In a drone's battery box the front wall is only 2 mm laminate. It is screwed to posts 160 mm apart, and its lowest screws are 15 mm above the floor. Two rubber buffers, 34 mm apart and 7.5 mm above the floor, press on it from inside when the battery is in. Something has to keep its lower edge from bowing outward.

Needed:
- support in front of the wall, at the middle of its lower edge;
- a place on the floor, a 3 mm aluminium plate that reaches 7 mm ahead of the wall and may be drilled, but not over the lance's yoke, which is 32 mm wide and sits under its middle;
- room under the buffers' screw heads, which begin 4.6 mm above the floor;
- strength for 74 N, the battery's whole weight with the nose straight down;
- no harm from water.

200 a year.

A short bar on the floor, right in front of the wall, does this with one simple piece. The wall's edge drops in behind it and needs no screw there.

The bar is 45 mm long, so it reaches past both buffers, which are the points that push. Its depth is 6 mm, within the 7 mm of floor. At 4 mm high it passes under the screw heads and still backs the edge.

Two M3 threads go right through it, 38 mm apart, just outside the buffers' centres. Screws come up through the floor, and nothing stands proud on top. Their 5.7 mm heads pass the yoke by 0.15 mm on each side, so the threads can't move closer together. With 74 N shared by two screws at so small a height, strength is no concern.

It is sawn from 6061 flat bar, drilled and tapped in a jig, and anodised against the wet.

The model, in CadQuery:

```python
"""Box rail. The front plate's lower edge sits behind it."""

import cadquery as cq

RAIL = (45, 6, 4)
RAIL_SCREW = 19
BOTH = (-1, 1)

result = (
    cq.Workplane("XY")
    .box(RAIL[0], RAIL[1], RAIL[2], centered=(True, True, False))
    .faces(">Z")
    .workplane()
    .pushPoints([(s * RAIL_SCREW, 0) for s in BOTH])
    .hole(3)
)
```
